Standing across the nose of a small unmanned aircraft at x = -240 mm, this part holds the front end of an equipment tray above the belly shell. The tray is 2 mm thick with its underside at z = 97 and ends in two tenons, 14 mm wide, centred 18 mm to each side of the centreline; the inside of the shell is at z of about 92 in the middle and 94.5 at 45 mm out. In a 4 g landing the computer and camera on the tray put about 2.2 N on this end, in a bay that takes in outside air, damp or dry, through three cooling slots in the belly 5 mm behind this part, and the maker builds 150 aircraft a year with one each.

With 2.2 N to carry, stiffness and true position matter more than strength. A flat piece of 2 mm plywood is enough. Laser cutting gives it the shell's curve and the tray's slots in one pass, with no tooling, and varnish keeps damp out.

The lower edge follows the belly over 90 mm, which makes a long glue line and spreads the load along the thin shell. The top is straight at z = 103, or 4 mm above the tray.

Two slots of 14.15 × 2.15 mm take the tenons with 0.15 mm of play, so the tray sets the former's height and squareness while the glue cures. About 4 mm of wood stays above and below each slot.

CAD program (FreeCAD, mm):

```python
"""Nose former, drawn flat: X here is the aircraft's y, to the right, Y is its height z, and Z runs aft through the plate from the front face at x = -241."""

import math
import FreeCAD as App
import Part
from FreeCAD import Vector

DIHEDRAL, CHORD_RISE = 1.8, 1  # degrees: the chord plane rises outward and aft
CHORD_Z = 116.6  # the chord plane at x = y = 0
BOND = 0.15
PLAN = [(0, -274, 234), (14, -274, 232), (27, -273, 221), (39, -270, 203), (48, -257, 189), (61, -235, 168), (77, -205, 147), (90, -182, 140),
        (102, -161, 137), (116, -139, 137), (138, -113, 140), (160, -96, 143), (182, -83, 147), (220, -62, 153), (260, -40, 160)]
FOIL = [(0, 12, 8), (70, 14, 8), (120, 16, 7.5), (180, 14.5, 6.5), (260, 12.4, 4.9)]
BACK = [(-275, 5, 36, 62), (-250, 16, 39, 72), (-215, 29, 46, 92), (-176, 38, 52, 110), (-130, 43, 55, 124), (-75, 44, 55, 130), (0, 41, 50, 128),
        (80, 36, 38, 116), (150, 30, 22, 92), (200, 25, 10, 68), (235, 22, 6, 54)]
BELLY = [(-275, 4, 36, 62), (-250, 15, 38, 72), (-215, 31, 45, 92), (-176, 44, 53, 112), (-130, 54, 61, 126), (-75, 57, 62, 128), (0, 56, 60, 126),
         (80, 47, 45, 114), (150, 33, 24, 92), (200, 22, 10, 68), (235, 18, 6, 54)]
NOSE_DROOP, DROOP_FROM = 2.4, -90
END_ROUND = 14  # nose and tail
REFLEX_FROM = 0.3  # share of the chord; the reflex gives a nose-up moment of 0.02, so that the wing trims with its elevons near neutral


def curve(rows, t):
    """The row at t, on smooth curves through the rows that never overshoot them."""
    t = min(max(t, rows[0][0]), rows[-1][0])
    k = min(sum(r[0] <= t for r in rows), len(rows) - 1) - 1
    h = rows[k + 1][0] - rows[k][0]
    s, out = (t - rows[k][0]) / h, []
    for i in range(1, len(rows[0])):
        a, b, c = ((rows[j + 1][i] - rows[j][i]) / (rows[j + 1][0] - rows[j][0]) for j in (max(k - 1, 0), k, min(k + 1, len(rows) - 2)))
        p, q = (2 * u * v / (u + v) if u * v > 0 else 0 for u, v in ((a, b), (b, c)))
        out.append((1 + 2 * s) * (1 - s) ** 2 * rows[k][i] + s * (1 - s) ** 2 * h * p + s * s * (3 - 2 * s) * rows[k + 1][i] + s * s * (s - 1) * h * q)
    return out


def aerofoil(u, height, depth, side):
    """How far a skin lies from the chord at share u of it: round nose, crest at 29%. Aft of that both skins sink, and the camber line turns up into the trailing edge."""
    reflex = height * (max(u - REFLEX_FROM, 0) / (1 - REFLEX_FROM)) ** 2
    return math.sqrt(u) * (1 - u) ** 1.25 / 0.351 * (height - reflex if side > 0 else depth + reflex)


def parting(x, y):
    """Height of the line along which the two centre shells meet."""
    droop = NOSE_DROOP * (min(x - DROOP_FROM, 0) / (PLAN[0][1] - DROOP_FROM)) ** 2
    spread = abs(y) if abs(y) > 60 else 30 + y * y / 120
    return CHORD_Z + spread * math.tan(math.radians(DIHEDRAL)) + x * math.tan(math.radians(CHORD_RISE)) - droop


def centre_point(u, y, side):
    """The inside of the upper (side 1) or lower (-1) centre shell, at share u of the chord."""
    lead, trail = curve(PLAN, abs(y))
    x = lead + u * (trail - lead)
    crown, deck, foot = curve(BACK if side > 0 else BELLY, x)
    t = min(max((abs(y) - deck) / (foot - deck), 0), 1)
    share = (1 - t) ** 3 * (1 + 3 * t)
    ends = math.prod(math.sqrt(max(e * (2 - e), 0)) for e in (min((x - lead) / END_ROUND, 1), min((trail - x) / END_ROUND, 1)))
    hull = crown * ends * (1 - (0.4 if side > 0 else 0.1) * (y / foot) ** 2)
    wing = aerofoil(u, *curve(FOIL, abs(y)), side)
    return Vector(x, y, parting(x, y) + side * (BOND / 2 + wing + (hull - wing) * share))


def skin_z(x, y, side, out):
    """Height of the skin over a place in the plan, so far outside its inner face."""
    def inner(x, y):
        lead, trail = curve(PLAN, abs(y))
        return centre_point(min(max((x - lead) / (trail - lead), 0.004), 1), y, side).z

    return inner(x, y) + side * out * math.hypot(1, inner(x + 0.5, y) - inner(x - 0.5, y), inner(x, y + 0.5) - inner(x, y - 0.5))


PLY, MORTISE_PLAY, TENON = 2, 0.15, 14
NOSE_FORMER_X = -240
NOSE_TRAY_Z = 97
NOSE_TENON_Y = 18


def arcs(points):
    """A smooth run of arcs through an odd number of points."""
    for a, b, c in zip(points[::2], points[1::2], points[2::2]):
        sag = (c - a).cross(b - a).Length / (c - a).Length
        yield Part.Arc(a, b, c).toShape() if sag > 0.03 else Part.makeLine(a, c)


def spread(a, b, count):
    return [a + (b - a) * k / (count - 1) for k in range(count)]


def cross_edge(x, ys, side):
    return [Vector(y, side * min(side * skin_z(x + f, y, side, -BOND / 2) for f in (-PLY / 2, PLY / 2)), 0) for y in ys]


def mortises(spots):
    length, width = TENON + MORTISE_PLAY, PLY + MORTISE_PLAY
    return [Part.makeBox(length, width, PLY, Vector(x - length / 2, y - width / 2, 0)) for x, y in spots]


x = NOSE_FORMER_X
half = 45
tray_z = NOSE_TRAY_Z
tenon_y = NOSE_TENON_Y

top = tray_z + PLY + 4

belly = cross_edge(x, spread(-half, half, 13), -1)
sides = Part.makePolygon([belly[-1], Vector(half, top, 0), Vector(-half, top, 0), belly[0]])
outline = Part.Face(Part.Wire([*arcs(belly), *sides.Edges]))

result = outline.extrude(Vector(0, 0, PLY)).cut(mortises([(s * tenon_y, tray_z + PLY / 2) for s in (1, -1)]))
Part.show(result)
```
